The hinge of a folding shovel turns on this pin. It joins a tongue on the handle to two lugs on the blade. Datum: the middle of the hinge, on the pin's axis.

- The tongue is 14 mm wide, with a 10.2 mm hole, and must keep swinging freely.
- The lugs' inner faces stand 7.3 mm to each side, their outer faces 15.6 mm at the pin's axis. Their holes can be finished to suit the pin.
- Nothing of the pin may stand out more than 15 mm to either side.
- The pin goes in from the right. Tools can reach both ends along the axis, through a space 15 mm across.
- It must stay in for life, and fastening it must not squeeze the lugs together.
- Worst load: 10 kN from the tongue, shared equally by the lugs.
- Grit and water get in. 100,000 a year.

Bending governs. Each lug takes 5 kN about 7.2 mm from the centre of its half of the tongue's load, so a 10 mm shank sees 5,000 × 7.2 / 98 = 370 MPa. Case-hardening steel 16MnCr5, cold headed and hardened to 58 HRC on the surface, carries that and resists grit.

The right end has a 90° countersunk head, 12 mm across, ending at 15 mm. On the left, the full diameter runs 4.5 mm into the lug, so both shear planes cut solid 10 mm steel. There it steps down to an 8 mm tail. Closing the tail grips the lug against this shoulder and does not pull the lugs onto the tongue.

The tail is kept soft and bored 5.5 mm. Its 1.25 mm wall flares to 10 mm across with little force, so the shank does not swell in its hole.

The model, in OpenSCAD:

```openscad
// Pivot pin, drawn as riveted; its tail is straight until it is in the lugs.

$fn = 96;

// a shouldered rivet
PIN_D = 10;
PIN_L = 30;
PIN_CHAMFER = 0.5;
PIN_SEAT = 4.5;  // how far its full diameter reaches into the left lug
// the hollow tail flares without swelling the shank
PIN_TAIL_D = 8;
PIN_BORE = 5.5;
PIN_FLARE = 1;  // by which head and tail stand out from their shanks
NOSE_W = 14;  // the tongue's width
SIDE_PLAY = 0.6;  // of the tongue between the lugs
LUG_GAP = NOSE_W + SIDE_PLAY;
PIN_STEP = LUG_GAP / 2 + PIN_SEAT;

// The pivot pin's outline without its tail: shoulder, head and the floor of the bore.
function pin_body() =
    let (r = PIN_D / 2, end = PIN_L / 2)
    [
        [PIN_TAIL_D / 2, -PIN_STEP],
        [r - PIN_CHAMFER, -PIN_STEP],
        [r, PIN_CHAMFER - PIN_STEP],
        [r, end - PIN_FLARE],
        [r + PIN_FLARE, end],
        [0, end],
        [0, PIN_BORE / 4 - PIN_STEP],
        [PIN_BORE / 2, -PIN_STEP]
    ];

module pin() {
    tail = PIN_TAIL_D / 2;
    bore = PIN_BORE / 2;
    end = -PIN_L / 2;

    // the shoulder keeps riveting from pinching the tongue
    rotate_extrude()
        polygon(concat(pin_body(), [
            [bore, end + PIN_FLARE],
            [bore + PIN_FLARE, end],
            [tail + PIN_FLARE, end],
            [tail, end + PIN_FLARE]
        ]));
}

pin();
```
